A spring finger 0.4 mm thick and 7 mm wide lies on the floor of a channel 8.3 mm wide and 3.5 mm deep, and this part presses its root down evenly so that it bends from a definite line. Measured from the finger's root end, M2 threads lie in the channel's floor at 3.5 and 11.5 mm, the finger must be held up to 15 mm and be free beyond, and in use it lifts by 4.5 mm at 45 mm; the channel's closed end is 3 mm behind the root, with 2.5 mm corner radii. Screw heads must not stand out, because neighbouring tubes pass close by, and a finger that is bent too far by hand should be caught early; each product has two, so 2,400 are needed a year.

A washer under each screw would leave the bending line undefined, so a stiff bar with a straight edge at 15 mm does the holding. It is 6061, 8 mm wide and 3.5 mm thick, with 0.15 mm of play on each side in the channel.

The bar runs on to 27 mm, relieved by 1.2 mm over the free part of the finger. In normal use the finger lifts there by 4.5 × 0.21, about 0.9 mm, so it does not touch. Bent much further, it meets the bar.

Counterbores 2.1 mm deep sink the 2 mm heads of the M2 socket screws and leave 1.4 mm of metal under them. The bar starts beyond the channel's corner radii, and its own corners have 1 mm chamfers. The relief and outline are milled from the finger's side, the counterbores from the other, and the part is anodised black.

The part in CadQuery (millimetres):

```python
"""Leaf clamp. Clamps the spring finger's (the leaf's) root, and stands clear over the part that flexes.
Origin: 42 behind the finger's root end and 3.5 under the channel's floor, at the middle of its width; y runs along the finger, x out of the channel."""

import cadquery as cq

CLEARANCE = {2: 2.4, 2.5: 2.9, 3: 3.4}
COUNTERBORE = {2: 4.2, 3: 6.0}
WEB_W = 7
LEAF_T = 0.4
LEAF_FROM = 42
CLAMP_T = 3.5
CLAMP_W = 8
CLAMP_L = 27
CLAMP_GRIP = 15
CLAMP_RELIEF = 1.2
CLAMP_SEAT = WEB_W / 2 + LEAF_T + CLAMP_T - 2.1

inner = WEB_W / 2 + LEAF_T

relief = cq.Workplane("XY", origin=(inner, LEAF_FROM + CLAMP_GRIP, 0)).box(
    CLAMP_RELIEF, CLAMP_L - CLAMP_GRIP, CLAMP_W, centered=(False, False, True)
)

clamp = (
    cq.Workplane("XY", origin=(inner, LEAF_FROM, 0))
    .box(CLAMP_T, CLAMP_L, CLAMP_W, centered=(False, False, True))
    .edges("|X")
    .chamfer(1)
    .cut(relief)
    .faces(">X")
    .workplane(origin=(0, LEAF_FROM + CLAMP_GRIP / 2, 0))
    .pushPoints([(-4, 0), (4, 0)])
    .cboreHole(CLEARANCE[2], COUNTERBORE[2], inner + CLAMP_T - CLAMP_SEAT)
)

result = clamp
```
